The pinion carries a small servo motor's torque into its gear train: 4.05 mN m at most, at about 20,000 rpm in use and 35,000 unloaded. It sits on a plain 0.8 mm steel shaft that ends 2.55 mm above the motor's front face, and drives a 46-tooth steel wheel of module 0.2, profile shift -0.5, whose axis is 5.4 mm away. The wheel's teeth are made 0.03 mm thin for backlash and lie from 1.35 to 1.95 mm above that face, and the motor's nose ends at 0.8 mm. With the pinion fitted, the motor must pass through a 3.02 mm hole. Centres may be 0.05 mm too close, and the mesh runs in grease. We need 50,000 a year and have no hob below module 0.3.

Centres of 5.4 mm at module 0.2 hold 54 teeth, which leaves 8 for the pinion. So few teeth would be undercut, so they are shifted out by half a module. The tip circle is then 2.16 mm and passes the 3.02 mm hole.

Drawn brass pinion rod brings the teeth ready-made, so no hob is needed. The lathe only drills, reams and parts off. The tooth force is small: 4.05 mN m / 0.8 mm = 5 N.

The bore is 0.785 mm, a press of 0.015 mm on the shaft. That stretches the bore by 1.9%, which brass takes by yielding and a hardened pinion would not. A rim of 0.23 mm remains between bore and tooth roots. The basic rack's dedendum is 1.4 modules, so that the roots clear the wheel's tips at the closest centres. The length of 1.4 mm covers the wheel's 0.6 mm face and gives the press fit more grip.

The model, in FreeCAD:

```python
"""Motor pinion. A slice of brass pinion rod, which yields to its press fit. Its lower end is z = 0, 1.15 mm above the motor's front face."""

import math
import FreeCAD as App
import Part
from FreeCAD import Vector


class Gear:
    """Involute teeth of 20 degrees; topped is what the tips are shortened by, and fillet and dedendum are the basic rack's, all in modules."""

    def __init__(self, module, teeth, shift, topped=0.0, pressure_angle=20.0, backlash=0.02, fillet=0.38, dedendum=1.25):
        self.module = module
        self.teeth = teeth
        self.shift = shift
        self.topped = topped
        self.pressure_angle = pressure_angle
        self.backlash = backlash
        self.fillet = fillet
        self.dedendum = dedendum

    @property
    def pitch_d(self):
        return self.module * self.teeth

    @property
    def tip_d(self):
        return round(self.pitch_d + 2 * self.module * (1 + self.shift - self.topped), 2)

    @property
    def root_d(self):
        return self.pitch_d + 2 * self.module * (self.shift - self.dedendum)


DEEP_ROOT = 1.4  # the pinions' dedendum, as in ISO 53 profile D: the wheels' tips clear their fillets at the closest centres
MOTOR_PINION = Gear(0.2, 8, 0.5, 0.1, backlash=0.01, dedendum=DEEP_ROOT)
MOTOR_SHAFT_D = 0.8
MOTOR_PINION_L = 1.4
PINION_PRESS = 0.015


def polar(r, angle):
    return Vector(r * math.cos(angle), r * math.sin(angle), 0)


def teeth_plan(gear):
    """A gear's outline with a tooth on +x: involute flanks, and the root fillets that the basic rack's round tip leaves."""
    alpha, step = math.radians(gear.pressure_angle), 2 * math.pi / gear.teeth
    pitch_r, root_r, tip_r, fillet_r = gear.pitch_d / 2, gear.root_d / 2, gear.tip_d / 2, gear.fillet * gear.module
    thickness = gear.module * (math.pi / 2 + 2 * gear.shift * math.tan(alpha)) - gear.backlash
    involute = lambda angle: math.tan(angle) - angle
    half = lambda r: thickness / (2 * pitch_r) + involute(alpha) - involute(math.acos(pitch_r * math.cos(alpha) / r))
    centre_up = root_r + fillet_r - pitch_r
    centre_along = thickness / 2 - centre_up * math.tan(alpha) + fillet_r / math.cos(alpha)

    def on_fillet(slope):
        along, up = centre_along - fillet_r * math.cos(slope), centre_up - fillet_r * math.sin(slope)
        lead = up / math.tan(slope)
        return math.hypot(lead, pitch_r + up), (along - lead) / pitch_r + math.atan2(lead, pitch_r + up)

    root = [on_fillet(math.radians(slope)) for slope in (90, 60, 40, 28, gear.pressure_angle)]
    form_r = root[-1][0]
    flank = [root[-1], *[(r, half(r)) for r in (form_r + (tip_r - form_r) * f for f in (0.12, 0.35, 0.65, 1))]]
    tooth = []
    for side in (-1, 1):
        for curve in (root, flank):
            spline = Part.BSplineCurve()
            spline.interpolate([polar(r, side * angle) for r, angle in curve])
            tooth.append(spline.toShape())
    tooth.append(Part.Arc(*[polar(tip_r, side * half(tip_r)) for side in (-1, 0, 1)]).toShape())
    tooth.append(Part.Arc(*[polar(root_r, angle) for angle in (root[0][1], step / 2, step - root[0][1])]).toShape())
    edges = [edge.rotated(Vector(0, 0, 0), Vector(0, 0, 1), math.degrees(k * step)) for k in range(gear.teeth) for edge in tooth]
    return Part.Face(Part.Wire(Part.sortEdges(edges)[0]))


MOTOR_PINION_BORE = MOTOR_SHAFT_D - PINION_PRESS

pinion = teeth_plan(MOTOR_PINION).extrude(Vector(0, 0, MOTOR_PINION_L))
pinion = pinion.cut(Part.makeCylinder(MOTOR_PINION_BORE / 2, MOTOR_PINION_L + 2, Vector(0, 0, -1)))

result = pinion
Part.show(result)
```
